- The ring of flame of a 3.5 kW natural gas burner. Gas and air fill it from below.
- Datum: its seat on the burner base, and the vertical axis.
- Below: a spigot 61.6 mm in diameter and 2.5 mm high.
- On top lies a loose cap, 80 mm across, with a spigot 57.6 mm in diameter and 2 mm long.
- A spark electrode's edge is 40.3 mm from the axis, 8.3 mm up. The spark must jump 3 to 5 mm to this part, which is earthed.
- The cook lifts it off to wash it and must not be able to put it back upside down.
- About 280 °C, with spills and salt.
- Keep the flame load between 8 and 14 W per mm² of port.
- 4,000 a year.

Flame, water and salt rule out plastic and plain steel; brass stands them and drills cleanly. The ring is hot-forged, then turned on its seats and bore.

It is 74 mm across at the foot and 13 mm high, with 5° of draft left on the outside. At the electrode's height that leaves a 4 mm spark gap.

There are 48 main ports of 2.6 mm and, lower down and staggered between them, 48 of 1.3 mm that keep the main flames alight. Together they make 319 mm², or 11 W/mm². At the 58 mm bore, 1.2 mm of metal remains between main ports.

The underside has a recess 62 mm across and 3 mm deep for the base. The top keeps the 58 mm bore for the cap. Upside down, the 61.6 mm spigot can't enter, so the head won't seat.

CAD program (FreeCAD, mm):

```python
"""Burner head."""

from math import radians, tan

import FreeCAD as App
import Part
from FreeCAD import Vector

HEAD_D, HEAD_BORE, HEAD_H, HEAD_DRAFT, HEAD_CHAMFER, PORTS = 74, 58, 13, 5, 0.6, 48
HEAD_SEAT, HEAD_SEAT_H = 62, 3  # only this end goes over the base's spigot
PORT_ROWS = [(2.6, 8.3, 0), (1.3, 4.5, 0.5)]  # drill, height, stagger


def head_r(z):
    return HEAD_D / 2 - z * tan(radians(HEAD_DRAFT))


profile = [
    (HEAD_SEAT / 2 + HEAD_CHAMFER, 0),
    (head_r(0), 0),
    (head_r(HEAD_H), HEAD_H),
    (HEAD_BORE / 2, HEAD_H),
    (HEAD_BORE / 2, HEAD_SEAT_H),
    (HEAD_SEAT / 2, HEAD_SEAT_H),
    (HEAD_SEAT / 2, HEAD_CHAMFER),
]
points = [Vector(r, 0, z) for r, z in profile]
head = Part.Face(Part.makePolygon(points + points[:1])).revolve(
    Vector(0, 0, 0), Vector(0, 0, 1), 360
)

for d, z, stagger in PORT_ROWS:
    length = 2 * (HEAD_D - HEAD_BORE)
    drill = Part.makeCylinder(
        d / 2, length, Vector(HEAD_D / 2 - length / 2, 0, z), Vector(1, 0, 0)
    )
    ports = [
        drill.rotated(Vector(0, 0, 0), Vector(0, 0, 1), 360 / PORTS * (i + stagger))
        for i in range(PORTS)
    ]
    head = head.cut(ports)

result = head
Part.show(result)
```
